This part spaces and keeps the twenty 3 mm balls that lock a prosthetic hand into its forearm socket, and it passes the pull on the hand to them.

Requirements, with lengths measured rearward from the wrist plane:
- It enters a socket ring made for a 38 mm barrel that ends at 20 mm.
- Ball centres at 14.5 mm, on an 18 mm radius; the balls stand out of the barrel to lock.
- The balls must be free to roll 0.95 mm forward and to sink 0.55 mm inward, but never drop outward.
- A ring of 34.5 mm diameter enters from the front, at 11.9 mm.
- A second ring, of 39.6 mm diameter, lies on the front face; a wave washer presses it rearward with 200 N.
- A cap of 36 mm diameter lies between 18.6 and 20 mm, pushes the part forward and turns against it.
- Pull 880 N; sweat and grease; 200 a year.

Everything happens in a thin wall: 38 mm outside, 34.6 mm inside, 8.1 mm long. The rear 1.4 mm opens to 36.2 mm and takes the cap flush. The cap bears on the step there, over about 55 mm², so the pull and the wave washer's 200 N, together 1080 N, give about 20 MPa.

Each pocket is 3.1 mm wide and open to the bore, so the balls go in from inside. It breaks through the outside as a slit of about 2.5 mm, which lets a ball stand out 0.5 mm but not escape. The pockets are open at the front, where the balls roll, and round at the rear, where each ball takes 44 N on average.

The ring is turned from 7075-T6 tube, and a 3 mm ball mill, parallel to the axis, cuts the pockets from their open front, which gives the round ends directly. Black anodising protects it from sweat and gives the cap a hard face to turn on.

The part in build123d (millimetres):

```python
"""Ball cage. Its pockets are open to the bore, and too narrow at the outside for the balls to drop out.
The wrist plane is z = 0 and z points forward, so lengths rearward from it are negative here."""

from build123d import *

JOURNAL_END = -18.6
CAGE_D, CAGE_BORE, CAGE_END, CAGE_TOP = 38, 34.6, -20, -11.9
CAGE_SEAM, CAGE_SEAM_DEEP = 214, 0.15  # a fine line across it, between two balls
BALL_D, BALLS, BALL_R, BALL_AT, BALL_PHASE, BALL_PLAY = 3, 20, 18, -14.5, 11, 0.05
CAP_D = 36


def outline(points, plane=Plane.XY):
    """A closed sketch through (x, y) or (x, y, corner radius)."""
    with BuildSketch(plane) as sketch:
        with BuildLine():
            Polyline(*[p[:2] for p in points], close=True)
        make_face()
        for x, y, radius in (p for p in points if len(p) == 3):
            fillet(sketch.vertices().sort_by_distance((x, y, 0))[0], radius)
    return sketch.sketch


def oblong(x0, x1, y0, y1, radius=0):
    return [(x, y, radius) if radius else (x, y) for x, y in ((x0, y0), (x1, y0), (x1, y1), (x0, y1))]


def prism(points, axis, start, end, mode=Mode.ADD):
    """Extrudes an outline from start to end along an axis; its points are (y, z), (x, z) or (x, y)."""
    plane = {"X": Plane.YZ.offset(start), "Y": Plane.XZ.offset(-start), "Z": Plane.XY.offset(start)}[axis]
    return extrude(outline(points, plane), end - start, dir=tuple(float(axis == a) for a in "XYZ"), mode=mode)


def turned(points, mode=Mode.ADD):
    """Revolves a profile of (radius, z) about z."""
    return revolve(outline(points, Plane.XZ), Axis.Z, mode=mode)


CAGE_PROFILE = [(CAP_D / 2 + 0.1, CAGE_END), (CAGE_D / 2 - 0.3, CAGE_END), (CAGE_D / 2, CAGE_END + 0.3), (CAGE_D / 2, CAGE_TOP), (CAGE_BORE / 2, CAGE_TOP),
                (CAGE_BORE / 2, JOURNAL_END), (CAP_D / 2 + 0.1, JOURNAL_END)]

r = BALL_D / 2 + BALL_PLAY
with BuildPart() as pocket:
    prism(oblong(-r - 1, r, -r, r), "Z", BALL_AT - BALL_D / 2, CAGE_TOP + BALL_D)
    fillet(pocket.edges(), BALL_D / 2)
with BuildPart() as part:
    turned(CAGE_PROFILE)
    with PolarLocations(BALL_R, BALLS, -BALL_PHASE):
        add(pocket.part, mode=Mode.SUBTRACT)
    root = CAGE_D / 2 - CAGE_SEAM_DEEP
    add(Rot(0, 0, CAGE_SEAM) * prism([(root, 0), (root + 1, -1), (root + 1, 1)], "Z", CAGE_END, CAGE_TOP, Mode.PRIVATE), mode=Mode.SUBTRACT)

result = part.part
```
